A milling accessory needs a plate that carries its name and data, fixed on the round side of a painted iron casting. The casting's radius there is about 93 mm, and an area 80 mm round the curve by 40 mm along the axis is free. Two grooved pins of 2 mm diameter with 3.5 mm heads hold it; their holes lie 58 mm apart round the curve, on the plate's centreline. It carries no load but sees coolant, oil and wiping. 600 are needed a year.

The plate has to lie close on a curve and stay readable when wet with coolant, and nothing loads it. I cut it by laser from 0.5 mm half-hard aluminium, which does not rust and rolls easily to the casting's radius of about 93 mm. It is 64 mm round the curve and 20 mm wide, well inside the free area.

The pin holes are 2.5 mm for 2 mm pins. That leaves 0.25 mm all round for the error between a rolled plate and two drilled holes, and the 3.5 mm heads still cover them. Each hole's centre is 3 mm from the end, leaving 1.75 mm of metal outside it. The plate is rolled to one plain radius.

A blank plate would lack the name and data that it is there to carry. So it reads INDEXING SPACER 160 and, below that, WORM 90:1 CENTRE 130, in letters 3 mm high. The longer line takes 49.3 mm of the 54.5 mm between the pin heads. The letters are engraved 0.1 mm deep in lines 0.3 mm wide while the plate is flat, and filled with black epoxy paint, so that they stay readable under coolant and wiping. Under them 0.4 mm of metal remains.

The part in FreeCAD (millimetres):

```python
"""Nameplate."""

import FreeCAD as App
import Part
from FreeCAD import Vector
from math import degrees, radians, tan

BODY_D = 188
DRAFT, STOCK = 1, 2.5  # of the casting
PLATE_Z = 46.5
PLATE_L = 64
PLATE_W = 20
PLATE_T = 0.5
RIVET_SPAN = 58
RIVET_HOLE = 2.5
TEXT = [("INDEXING SPACER 160", 3), ("WORM 90:1 CENTRE 130", -3)]  # each line, and its middle from the plate's centreline
TEXT_H = 3
TEXT_W = 1.8
TEXT_PITCH = 2.5
TEXT_DEEP = 0.1  # engraved flat, then filled with black epoxy paint
LINE_W = 0.3
LETTERS = {  # lines through the points of a grid, 0 to 4 across and 0 to 6 up
    " ": "",
    ":": "21 22, 24 25",
    "0": "10 01 05 16 36 45 41 30 10",
    "1": "14 26 20",
    "3": "06 36 45 44 33 42 41 30 00, 13 33",
    "6": "46 16 05 01 10 30 41 42 33 03",
    "9": "00 30 41 45 36 16 05 04 13 43",
    "A": "00 04 26 44 40, 02 42",
    "C": "46 16 05 01 10 40",
    "D": "00 06 26 44 42 20 00",
    "E": "46 06 00 40, 03 33",
    "G": "46 16 05 01 10 40 43 23",
    "I": "20 26",
    "M": "00 06 23 46 40",
    "N": "00 06 40 46",
    "O": "10 01 05 16 36 45 41 30 10",
    "P": "00 06 36 45 44 33 03",
    "R": "00 06 36 45 44 33 03, 33 40",
    "S": "46 16 05 04 13 33 42 41 30 00",
    "T": "06 46, 26 20",
    "W": "06 00 23 40 46",
    "X": "00 46, 06 40",
}
PLATE_R = BODY_D / 2 - (PLATE_Z + STOCK) * tan(radians(DRAFT)) + 0.03
RIVETS = [side * degrees(RIVET_SPAN / 2 / PLATE_R) for side in (-1, 1)]  # angles about the body's axis

center = Vector(0, 0, -PLATE_R)
axis = Vector(1, 0, 0)
angle = degrees(PLATE_L / PLATE_R)

section = Part.Face(Part.makePolygon([
    Vector(-PLATE_W / 2, 0, 0),
    Vector(PLATE_W / 2, 0, 0),
    Vector(PLATE_W / 2, 0, PLATE_T),
    Vector(-PLATE_W / 2, 0, PLATE_T),
    Vector(-PLATE_W / 2, 0, 0),
]))
section.rotate(center, axis, -angle / 2)
plate = section.revolve(center, axis, angle)

for rivet in RIVETS:
    hole = Part.makeCylinder(RIVET_HOLE / 2, 4, Vector(0, 0, PLATE_T - 2))
    hole.rotate(center, axis, rivet)
    plate = plate.cut(hole)

grooves = []
for text, middle in TEXT:
    for place, letter in enumerate(text):
        turn = degrees((place - (len(text) - 1) / 2) * TEXT_PITCH / PLATE_R)
        for line in LETTERS[letter].split(","):
            points = [Vector(middle + (int(up) / 6 - 0.5) * (TEXT_H - LINE_W),
                             (0.5 - int(across) / 4) * (TEXT_W - LINE_W),
                             PLATE_T - TEXT_DEEP) for across, up in line.split()]
            for start, end in zip(points, points[1:]):
                way = (end - start) * (1 / (end - start).Length)
                along = way * (LINE_W / 3)  # runs on past each point, about as far as a round cutter
                side = Vector(-way.y, way.x, 0) * (LINE_W / 2)
                groove = Part.Face(Part.makePolygon([
                    start - along - side,
                    end + along - side,
                    end + along + side,
                    start - along + side,
                    start - along - side,
                ])).extrude(Vector(0, 0, 2 * TEXT_DEEP))
                groove.rotate(center, axis, turn)
                grooves.append(groove)
plate = plate.cut(grooves)

result = plate
Part.show(result)
```
